- Encloses a UV inkjet head and carries its accessories; stray light should be kept off the ink.
- Datum: centre of the nozzle opening, on the front plate's inner face; x right, y toward the wall, z up.
- Front plate reaches x -63; M3 threads at x -54, z ±40.
- An existing right wall, inner face x 38.9, top z 58.5, bottom z -52, has M3 threads on top at x 42.1, y -30, -110, -175.
- On top: lamp, 260 g, M4 at x -20, y -77 and -27; laser post, M4 at 32, -151; probe, M3 at 5 and 31, y -37; cable clip, M4 at -16, -180.
- Below: probe, M3 at -30.5 and 29.5, y -71; ink tubes through a 20 mm hole at -4, -160; cable clip, M4 at -26, -174.
- Behind, at y -195: circuit board, which covers x -42 to 37 and z ±58, M3 at x -30.5 and 25.5, z ±50.
- Stops at 17 m/s². 300 a year.

Three sides are missing, and one strip of sheet can form them: roof, left wall and floor, folded from 1.5 mm 5052 aluminium. The material bends without cracking and stays light on a part that is stopped at 17 m/s², where the lamp adds only about 4 N.

The box is 120 mm high, with its roof resting on the right wall. The floor stops at x 37, just short of that wall, so the cover slides on from the left. The right wall ends 6.5 mm above the floor, so a flat floor would let stray light in through a gap of nearly 7 mm along its whole length. Its right edge therefore has a lip, turned up 14 mm to z -46, with 3 mm black foam above z -52 that bears on the right wall. Left wall and lip run on to the circuit board at y -195; if they ended with the roof's right edge, at y -191, 4 mm would stay open. The same foam on the right wall, from the lip up to the roof, closes the 2 mm beside the board. The folds need open notches of 4 to 5 mm at the four left corners and at the lip's back end, and black foil tape inside closes these.

At the front a 23 mm flange turns outward. It laps the plate, runs 2 mm past its edge against stray light, and takes two screws. At the back, 16 mm tabs from roof and floor carry the circuit board.

The sheet is too thin to tap, so the board, both probes and the cable clips get pressed-in nuts. The lip is folded before they go in, over a narrow die, since the lower probe's right nut is centred only 6 mm from it. Lamp and laser post are screwed from inside through plain holes.

The part in CadQuery (millimetres):

```python
"""Head cover. Roof, left wall and lipped floor, with the light shield in front and two tabs for the head board behind."""

import cadquery as cq

UP = cq.Vector(0, 0, 1)
SIDES = (-1, 1)
CLEAR = {3: 3.4, 4: 4.5, 5: 5.5, 6: 6.6, 8: 9}
CLINCH_HOLE = {3: 4.2, 4: 5.4}
CARRIAGE_T = 12.7
HEAD_AT = (-58, 376, 30)  # in the carriage's frame
HEAD_T, HEAD_LEFT, HEAD_H, HEAD_L, SHIELD_W, HEAD_TAB = 1.52, -42, 120, 195, 23, 16
HEAD_RIGHT = -CARRIAGE_T - HEAD_AT[0]
HEAD_PLATE_T = 6.35
CHEEK_X = HEAD_RIGHT - HEAD_PLATE_T / 2
HEAD_FLOOR_RIGHT = 37
HEAD_LIP = -46  # top of the floor's lip; its foam bears on the right wall, which ends at z -52
CHEEK_TOP_SCREWS = (-30, -110, -175)
ROOF_CLIP_AT, FLOOR_CLIP_AT = (-16, -180), (-26, -174)
SHIELD_SCREWS = [(HEAD_LEFT - 12, side * 40) for side in SIDES]
HEAD_BOARD_SCREWS = [(-2.5 + a * 28, b * 50) for a in SIDES for b in SIDES]
TUBE_WAY = (-4, -160)  # x, y in the floor
HOOD_AT = (-0.5, -21)
HOOD_SCREWS = [(side * 30, -50) for side in SIDES]
UPPER_PROBE_AT = (18, -21)
PROBE_BRACKET_SCREWS = [(-13, -16), (13, -16)]
LAMP_AT = (-32, -47)
LAMP_SCREWS = [(12, -30), (12, 20)]
LASER_AT = (32, -151)


def folded(workplane, line, t, length):
    """Sheet of thickness t to the left of a line that turns left at its corners; the inside radius is t."""
    skin = [cq.Vector(*point) for point in line]
    lefts = [UP.cross(b - a).normalized() for a, b in zip(skin, skin[1:])]
    mitres = [lefts[0], *[(a + b) * (1 / (1 + a.dot(b))) for a, b in zip(lefts, lefts[1:])], lefts[-1]]
    other = [point + mitre * t for point, mitre in zip(skin, mitres)]
    outline = [point.toTuple() for point in [*skin, *reversed(other), skin[0]]]
    section = cq.Sketch().polygon(outline)
    for outer, inner in list(zip(skin, other))[1:-1]:
        for corner, radius in ((inner, t), (outer, 2 * t)):
            nearest = cq.selectors.NearestToPointSelector(corner.toTuple())
            section = section.reset().vertices(nearest).fillet(radius)
    return workplane.placeSketch(section.reset()).extrude(length)


def about(centre, points):
    return [(centre[0] + u, centre[1] + v) for u, v in points]


t, top = HEAD_T, HEAD_H / 2
tab_w = HEAD_FLOOR_RIGHT - HEAD_LEFT - 5

cover = folded(
    cq.Workplane("XZ"),
    [(HEAD_RIGHT, top), (HEAD_LEFT, top), (HEAD_LEFT, -top), (HEAD_FLOOR_RIGHT, -top), (HEAD_FLOOR_RIGHT, HEAD_LIP)],
    t,
    HEAD_L - 4,
)
cover = cover.cut(cq.Workplane(origin=(HEAD_LEFT, -4, -top)).box(4, 4, HEAD_H, centered=False))

for x, high in ((HEAD_LEFT, top - 4), (HEAD_FLOOR_RIGHT - t, HEAD_LIP)):  # left wall and lip run on to the head board
    cover = cover.union(cq.Workplane(origin=(x, -HEAD_L, 4 - top)).box(t, 4, high - (4 - top), centered=False))

shield = folded(
    cq.Workplane("XY", origin=(0, 0, 4 - top)),
    [(HEAD_LEFT + t, -6), (HEAD_LEFT + t, 0), (HEAD_LEFT - SHIELD_W, 0)],
    t,
    HEAD_H - 8,
)
cover = cover.union(shield)

for side in SIDES:
    tab = folded(
        cq.Workplane("YZ", origin=(HEAD_LEFT + 5, 0, 0)),
        [(6 - HEAD_L, side * top), (-HEAD_L, side * top), (-HEAD_L, side * (top - HEAD_TAB))][::side],
        t,
        tab_w - 5 * (side < 0),  # the lower tab clears the lip's bend
    )
    cover = cover.union(tab)

# shield and head board tabs
cover = (
    cover.copyWorkplane(cq.Workplane("XZ"))
    .pushPoints(SHIELD_SCREWS).circle(CLEAR[3] / 2).cutBlind(t)
    .copyWorkplane(cq.Workplane("XZ", origin=(0, -HEAD_L, 0)))
    .pushPoints(HEAD_BOARD_SCREWS).circle(CLINCH_HOLE[3] / 2).cutBlind(-t)
)

# roof
cover = (
    cover.copyWorkplane(cq.Workplane("XY", origin=(0, 0, top)))
    .pushPoints([(CHEEK_X, y) for y in CHEEK_TOP_SCREWS]).circle(CLEAR[3] / 2).cutBlind(-t)
    .pushPoints(about(LAMP_AT, LAMP_SCREWS) + [LASER_AT]).circle(CLEAR[4] / 2).cutBlind(-t)
    .pushPoints(about(UPPER_PROBE_AT, PROBE_BRACKET_SCREWS)).circle(CLINCH_HOLE[3] / 2).cutBlind(-t)
    .pushPoints([ROOF_CLIP_AT]).circle(CLINCH_HOLE[4] / 2).cutBlind(-t)
)

# floor
cover = (
    cover.copyWorkplane(cq.Workplane("XY", origin=(0, 0, -top)))
    .pushPoints(about(HOOD_AT, HOOD_SCREWS)).circle(CLINCH_HOLE[3] / 2).cutBlind(t)
    .pushPoints([TUBE_WAY]).circle(20 / 2).cutBlind(t)
    .pushPoints([FLOOR_CLIP_AT]).circle(CLINCH_HOLE[4] / 2).cutBlind(t)
)

result = cover
```
